- Clamps a light sensor anywhere between the two end screws of a slotted rail.
- The rail's channel is 6.4 mm wide and 3.5 mm high inside. Its slot is 3.4 mm wide, between lips 1.5 mm thick.
- The sensor has a 3.5 mm thick foot with two holes 19 mm apart, for M3 x 8 screws.
- The rail's own M3 button screws sit on the channel's floor, 7.5 mm from each end of the rail. Their heads are 5.7 mm across and 1.65 mm high.
- Neighbouring sensors stand as close as 30 mm, and a sensor's middle as close as 16.5 mm to a rail screw.
- It must slide by hand when loose and must not turn when the screws are tightened.
- Load: a small sensor and its lead.
- Nine per machine, 1,800 a year.

One bar for both screws cannot turn in the channel, and a fitter moves the sensor as a unit. I make it 26 mm long, which leaves 4 mm between neighbours at 30 mm pitch, and 0.65 mm to the head of the nearest rail screw, so it must not grow longer. Over those heads the channel is only 1.85 mm high and the nut cannot pass, so it is slid in before the rail is screwed on.

It is 5.6 mm wide, with 0.4 mm of play on each side, and catches 1.1 mm under each lip. Thickness comes from the screws: of their 8 mm, foot and lip use 5 mm, so a 3 mm nut takes the last 3 mm, or six turns of M3. The tips end flush and do not touch the floor, 0.5 mm below.

The blank is laser-cut from 3 mm stainless 304 with 1 mm corner radii, then drilled and tapped through at 19 mm. Steel threads of this length stand repeated loosening better than aluminium ones.

The model, in FreeCAD:

```python
"""Sensor nut. Slides in the sensor rail"""

import FreeCAD as App
import Part
from FreeCAD import Vector

PROFILE_PLAY = 0.4  # beside an extruded or sawn face
SENSOR_RAIL_ROOM = 6.4
SENSOR_EARS = 13
SENSOR_HOLES = 9.5
SENSOR_NUT = 3

half_width = SENSOR_RAIL_ROOM / 2 - PROFILE_PLAY

nut = Part.makeBox(2 * SENSOR_EARS, 2 * half_width, SENSOR_NUT, Vector(-SENSOR_EARS, -half_width, -SENSOR_NUT))
upright = [e for e in nut.Edges if e.BoundBox.ZLength > SENSOR_NUT / 2]
nut = nut.makeFillet(1, upright)

for x in (-SENSOR_HOLES, SENSOR_HOLES):
    nut = nut.cut(Part.makeCylinder(3 / 2, SENSOR_NUT, Vector(x, 0, -SENSOR_NUT)))

result = nut
Part.show(result)
```
